We need the rigid inside of a foam gun's pistol handle; a soft skin about 1.6 mm thick will be moulded onto it.

Datum: the point where the axis of the metal body's tang crosses the axis of its half-round foot.
- Foot: 6 mm radius, from 22 mm in front of the datum to 13.5 mm behind.
- Tang: leans 18° back as it goes down. Its section is 17.5 x 9.8 mm with round ends, tapering 1° a side over 36 mm.
- Boss on the tang's end: 8 mm across, up to 39 mm, tapped M5.

Requirements:
- suits a gloved hand and reaches no more than 110 mm below the datum;
- stays tight for years, and can be removed;
- carries 30 N sideways, acting 186 mm above the datum;
- the skin must not peel;
- a flat place for a 7 x 40 mm label;
- 50,000 a year.

Staying tight is the hard part, since plastic creeps under a bolt. The socket has the tang's own taper, so the handle wedges on. The metal boss passes through a 3 mm floor and ends level with it. An M5 bolt and washer tighten on it and trap the floor; play from creep is to be tested.

The core is polypropylene, injection-moulded on its middle plane. One slide forms the cradle for foot and tang. Another forms the hollow below, about 22 x 15 mm at its mouth, through which the bolt is reached.

The side load makes 30 N × 203 mm = 6.1 Nm about the tang's middle, or a peak of about 2 MPa over 36 x 17.5 mm.

The skin lies in a recess that ends at steps, except behind the foot and round the top of the heel. There its edge lies open, about 2 to 4 mm thick, where the hand can rub it up, so the skin must be a TPE grade that bonds to polypropylene. Nine holes, 3 to 4.5 mm across at the middle plane, key it in. A framed panel on each side takes the label.

The model, in CadQuery:

```python
"""Handle core. x runs to the rear and z up; the brief's datum is at x = 89.5, y = 0, z = -9.7."""

import cadquery as cq
from math import cos, hypot, pi, radians, sin, tan

AXIS_HEIGHT = 109
DRAFT = 1.5
REAR_X = 103
FOOT_X = 67.5
FOOT_Z = -9.7
FOOT_R = 6
HANDLE_LEAN, POST_X, POST_SECTION, POST_LENGTH, POST_TAPER = 18, 89.5, (17.5, 9.8), 36, 1  # a flat tang, wedged in the handle
BOLT_BOSS_D = 8
BOLT_SEAT = POST_LENGTH + 3
GRIP_ROWS = [
    (-7, 52, 116, 9, 2.6, 3), (-12, 57.5, 119, 9.5, 2.6, 3), (-17, 64.5, 122, 10, 2.6, 2.9),
    (-21, 70, 123.5, 10.5, 2.6, 2.7), (-24.5, 74, 123.5, 10.7, 2.6, 2.5), (-28, 77.5, 120.5, 10.9, 2.6, 2.4),
    (-32, 81.5, 117, 11.1, 2.6, 2.3), (-38, 84.5, 115.5, 11.3, 2.6, 2.3), (-46, 85.5, 118, 11.5, 2.5, 2.3),
    (-53, 84, 121.5, 11.5, 2.4, 2.3), (-58, 81.5, 123.5, 11.5, 2.3, 2.3), (-62, 81, 125, 11.5, 2.2, 2.3),
    (-65.5, 84.5, 126.2, 11.5, 2.3, 2.3), (-68.5, 89.5, 127.2, 11.5, 2.7, 2.3), (-72, 94, 128.5, 11.5, 3.2, 2.3),
    (-80, 98.5, 131, 11.5, 3.6, 2.3), (-90, 101, 133.5, 11.5, 3.8, 2.3), (-99, 101, 135.5, 11.5, 3.8, 2.3),
    (-105, 100, 136, 11.5, 3.8, 2.3), (-112, 99, 136, 11.5, 3.8, 2.3)]
GRIP_HALF_WIDTH = max(row[3] for row in GRIP_ROWS)
SKIN_T, SKIN_TOP, HEEL_Z, FINGER_PAD_WIDTH, FINGER_PAD_END = 1.6, -13.5, -22.5, 10.4, -60
BUTT, BUTT_SLOPE, BUTT_BAND = (100, -AXIS_HEIGHT - 0.2), 12.5, 4.6
PANEL_AT, PANEL, PANEL_FRAME, PANEL_DEPTH = (107.2, -66.6), (11, 44.5), 1.8, 1
HOLLOW, HOLLOW_R, HOLLOW_SHIFT, HOLLOW_MOUTH = (22, 15.5), 7, 1.2, 110
CHIN_POCKET = [(-6, -16.5, 11.4, 9.6), (9, -13.8, 5.2, 8.4)]  # mouth and floor: depth along the post, place, length, width
SKIN_KEYS = [(82.5, -27.5, 3.4), (89, -46, 3), (89, -52.5, 4), (86.5, -59.5, 4), (92.8, -58.5, 3.4), (94, -64.5, 3.6), (110, -27.5, 4.5), (110.8, -35, 3), (106, -101, 3)]  # x, z, diameter of holes that core out thick places and lock the skin in
POST = cq.Plane(
    origin=(POST_X, 0, FOOT_Z),
    xDir=(cos(radians(HANDLE_LEAN)), 0, sin(radians(HANDLE_LEAN))),
    normal=(sin(radians(HANDLE_LEAN)), 0, -cos(radians(HANDLE_LEAN))),
)


def drafted(corners, thickness, radius, draft=DRAFT):
    """A plate about the middle plane, from (x, z) corners, drafted to both sides."""
    outline = cq.Sketch().polygon([*corners, corners[0]]).vertices().fillet(radius)
    return (
        cq.Workplane("XZ")
        .placeSketch(outline)
        .extrude(thickness / 2, taper=draft)
        .mirror("XZ", union=True)
    )


def post():
    """The tang under the foot: the handle's socket has the same taper."""
    return cq.Workplane(POST).slot2D(*POST_SECTION).extrude(POST_LENGTH, taper=POST_TAPER)


def spine(z):
    """x of the handle's widest line at height z."""
    return PANEL_AT[0] + (PANEL_AT[1] - z) * tan(radians(HANDLE_LEAN))


def grip_section(z, front, back, half, full_front, full_back):
    """One half of the handle's outline at height z, with draft from the middle plane."""
    widest = spine(z)
    points = []
    for k in range(13):
        t = pi * k / 12
        power, depth = (full_front, widest - front) if k > 6 else (full_back, back - widest)
        reach = (abs(cos(t)) ** power + abs(sin(t)) ** power) ** (-1 / power)
        y = half * reach * sin(t)
        points.append(cq.Vector(widest + (depth - 0.05 * y) * reach * cos(t), y, z))
    curve = cq.Edge.makeSpline(
        points,
        tangents=[cq.Vector(-0.3, 3, 0), cq.Vector(-0.3, -3, 0)],
        parameters=list(range(13)),
        scale=False,
    )
    return cq.Wire.assembleEdges([curve, cq.Edge.makeLine(points[-1], points[0])])


def grip_loft(inset):
    """One half of the handle's flowing body, less an inset all round."""
    sections = []
    for k, (z, front, back, half, *full) in enumerate(GRIP_ROWS):
        above, below = GRIP_ROWS[max(k - 1, 0)], GRIP_ROWS[min(k + 1, len(GRIP_ROWS) - 1)]
        step = [inset * hypot(1, (below[i] - above[i]) / (below[0] - above[0])) for i in (1, 2)]
        rim = inset * max(0, 1 - abs(z - HEEL_Z) / 12)  # the skin is thicker round the heel
        sections.append(grip_section(z, front + step[0], back - step[1] - 1.5 * rim, half - inset - rim / 3, *full))
    return cq.Solid.makeLoft(sections)


def butt_line(rise):
    """Rear and front corner of a line that runs at this height over the butt."""
    return [(x, BUTT[1] + rise + (x - BUTT[0]) * tan(radians(BUTT_SLOPE))) for x in (145, 60)]


def panel(inset):
    """The label panel's outline, as (x, z) corners."""
    place = cq.Location((*PANEL_AT, 0), (0, 0, 1), HANDLE_LEAN)
    return [
        (place * cq.Location((i * (PANEL[0] / 2 - inset), j * (PANEL[1] / 2 - inset), 0))).toTuple()[0][:2]
        for i, j in ((-1, -1), (1, -1), (1, 1), (-1, 1))
    ]


def handle_half():
    """Half of the whole handle, core and skin together, solid."""
    outline = drafted([(FOOT_X, FOOT_Z), (FOOT_X, butt_line(0)[1][1] + 1.3), butt_line(0)[0], (145, HEEL_Z), (REAR_X + 2.5, HEEL_Z), (REAR_X, FOOT_Z)], 30, 1.2)
    recess = (
        cq.Workplane("XZ", origin=(0, GRIP_HALF_WIDTH - PANEL_DEPTH - 0.3, 0))
        .polyline(panel(PANEL_FRAME))
        .close()
        .extrude(-3)
    )
    return (
        cq.Workplane(obj=grip_loft(0))
        .intersect(outline)
        .faces("<Z")
        .edges("%BSPLINE")
        .fillet(1.8)
        .cut(recess)
    )


def skin_room():
    """Where the soft skin may lie: outside the core, between its bands, clear of finger pad and panel."""
    finger_pad = (
        cq.Workplane("YZ", origin=(55, 0, 0))
        .slot2D(-2 * FINGER_PAD_END, FINGER_PAD_WIDTH, 90)
        .extrude(37)
    )
    room = (
        drafted([(FOOT_X + 4.5, SKIN_TOP), (FOOT_X + 1.5, SKIN_TOP - 3.5), (FOOT_X + 1.5, HEEL_Z), *butt_line(BUTT_BAND)[::-1], (145, SKIN_TOP)], 32, 1, draft=-DRAFT)
        .cut(finger_pad)
        .cut(drafted(panel(0), 40, 1, draft=0.5))
        .cut(cq.Workplane(obj=grip_loft(SKIN_T)))
    )
    for x, z, d in SKIN_KEYS:
        key = cq.Solid.makeCone(d / 2, (d + 0.6) / 2, 16, cq.Vector(x, 0, z), cq.Vector(0, 1, 0))
        room = room.union(cq.Workplane(obj=key))
    return room


def handle_hollow():
    """The room that the bolt is reached through."""
    return (
        cq.Workplane(POST)
        .workplane(offset=HOLLOW_MOUTH)
        .center(HOLLOW_SHIFT, 0)
        .placeSketch(cq.Sketch().rect(*HOLLOW).vertices().fillet(HOLLOW_R))
        .extrude(BOLT_SEAT - HOLLOW_MOUTH, taper=1)
    )


def handle_cradle():
    """The room for the body's foot and post, and a pocket in the chin."""
    foot = (
        cq.Workplane("YZ", origin=(FOOT_X - 3, 0, FOOT_Z))
        .circle(FOOT_R)
        .extrude(REAR_X - FOOT_X + 6)
    )
    boss = cq.Solid.makeCone(
        (BOLT_BOSS_D + 0.3) / 2,
        (BOLT_BOSS_D + 0.2) / 2,
        BOLT_SEAT - POST_LENGTH,
        POST.toWorldCoords((0, 0, POST_LENGTH)),
        POST.zDir,
    )
    sections = [
        cq.Sketch().rect(length, width).vertices().fillet(2.5).moved(cq.Location((place, 0, depth)))
        for depth, place, length, width in CHIN_POCKET
    ]
    pocket = cq.Workplane(POST).placeSketch(*sections).loft()
    return foot.union(post()).union(cq.Workplane(obj=boss)).union(pocket)


result = (
    handle_half()
    .cut(skin_room())
    .mirror("XZ", union=True)
    .cut(handle_hollow())
    .cut(handle_cradle())
)
```
